Design the rail that stands between neighbouring plug-in supplies in a rack power unit, and at the outer side of the end ones. Datum: the bay mouth, the bay floor and the rail's own centre line; left and right as seen from the unit's front.

Supplies are 80 mm wide and 98 mm apart, and need 0.3 mm of play a side. Floor to cover is 41.08 mm. Rivets come up through the floor on the centre line, 7.5, 95.5 and 183.5 mm in; an M3 cover screw comes down 7.5 mm in. The left supply's latch tongue is 7 mm wide, 29.5 mm up, with its square end 7 mm in; it reaches 2 mm past the rail's face. The supplies' 86 mm heads stop against the mouth end. A closing plate's M3 screw enters that end 20 mm up, 5.2 mm right of centre.

Expect 100 N either way. Keep clear beyond 198 mm in, where a circuit board slides. Air must not pass between bays. 8,000 a year.

One folded channel can do all of this: guide two supplies, stop them, hold a latch and tie floor to cover. It is 1.21 mm DC01, zinc plated, from a progressive die, with the long flanges and lip folded on the brake.

Its width is 98 - 80 - 0.6 = 17.4 mm, its height 41.08 mm and its length 194 mm. The web leads the left supply, and an 8 mm lip on the open side leads the right one. Both ends are folded shut. That stops air from running through the channel, though a little still leaks between bays at the latch window, and gives the supply heads a face to stop on.

The latch window is 15 x 9 mm, with its edge 6.7 mm from the mouth, 0.3 mm behind the tongue's end. Three rivets carry the 100 N into the floor, about 33 N each. Screw holes are drawn into tapped collars. The one in the mouth end is only 0.6 mm high, so that the brake's punch passes it.

The part in OpenSCAD (millimetres):

```openscad
// Bay guide. A channel shut at both ends, lying on its web: x runs down from the cover, y = 0 is the mouth..

$fn = 96;
eps = 0.01;

H = 43.5;
T = 1.21;  // 18 gauge steel and its inside radius
BEND = 0.65;
R = T + BEND;
MOUTH = 386;
COLLAR = 1.1;  // height of the drawn collars, tapped M3
BAY_PITCH = 98;
BAY_PLAY = 0.3;
BODY_W = 80;
BODY_H = 40;
GUIDE_W = BAY_PITCH - BODY_W - 2 * BAY_PLAY;
GUIDE_H = H - 2 * T;
GUIDE_L = 194;
GUIDE_LIP = 8;  // on the open side, where it leads the next supply
REAR_SCREW_Y = MOUTH - 7.5;
RIVET_HOLE = 3.1;
RIVET_Y = [for (i = [0:2]) REAR_SCREW_Y - 88 * i];
LATCH_Z = 29.5;
CATCH_Y = -6.7;
CATCH_L = 15;
CATCH_H = 9;
BLANK_SCREW = 5.2;  // from the middle of the left guide, whose end it screws into
BLANK_SCREW_Z = BODY_H / 2;
BLANK_COLLAR = 0.6;  // low, so that the brake's punch passes it

// Points of an arc about c, from angle a to angle b
function arc(c, r, a, b, n = $fn / 4) =
    [for (i = [0:n]) let (t = a + (b - a) * i / n) c + r * [cos(t), sin(t)]];

// A tapped collar, drawn up from a sheet's inner face.
module collar(origin, turn, d, height = COLLAR) {
    difference() {
        union() {
            children();
            translate(origin) rotate(turn) translate([0, 0, -T / 2])
                cylinder(d = d + T, h = height + T / 2);
        }
        translate(origin) rotate(turn) translate([0, 0, -T - eps])
            cylinder(d = d, h = 2 * T + eps);
    }
}

// The web with its two long sides and the lip
module channel() {
    translate([0, -R, 0]) rotate([90, 0, 0])
        linear_extrude(GUIDE_L - 2 * R)
            polygon(concat(
                [[0, GUIDE_W]],
                arc([R, R], R, 180, 270),
                arc([GUIDE_H - R, R], R, 270, 360),
                arc([GUIDE_H - R, GUIDE_W - R], R, 0, 90),
                [[GUIDE_H - GUIDE_LIP, GUIDE_W], [GUIDE_H - GUIDE_LIP, GUIDE_W - T]],
                arc([GUIDE_H - R, GUIDE_W - R], BEND, 90, 0),
                arc([GUIDE_H - R, R], BEND, 360, 270),
                arc([R, R], BEND, 270, 180),
                [[T, GUIDE_W]]
            ));
}

// The web with its two ends
module ends() {
    translate([R, 0, 0]) rotate([90, 0, 90])
        linear_extrude(GUIDE_H - 2 * R)
            polygon(concat(
                [[-GUIDE_L, GUIDE_W]],
                arc([R - GUIDE_L, R], R, 180, 270),
                arc([-R, R], R, 270, 360),
                [[0, GUIDE_W], [-T, GUIDE_W]],
                arc([-R, R], BEND, 360, 270),
                arc([R - GUIDE_L, R], BEND, 270, 180),
                [[T - GUIDE_L, GUIDE_W]]
            ));
}

module catch() {
    translate([GUIDE_H - LATCH_Z - CATCH_H / 2, CATCH_Y - CATCH_L, -eps])
        cube([CATCH_H, CATCH_L, T + 2 * eps]);
}

module rivets() {
    for (y = RIVET_Y)
        translate([GUIDE_H - T - eps, y - MOUTH, GUIDE_W / 2]) rotate([0, 90, 0])
            cylinder(d = RIVET_HOLE, h = T + 2 * eps);
}

difference() {
    collar([GUIDE_H - BLANK_SCREW_Z, -T, GUIDE_W / 2 + BLANK_SCREW], [90, 0, 0], 3, BLANK_COLLAR)
        collar([T, REAR_SCREW_Y - MOUTH, GUIDE_W / 2], [0, 90, 0], 3)
            difference() {
                union() {
                    channel();
                    ends();
                }
                catch();
            }
    rivets();
}
```
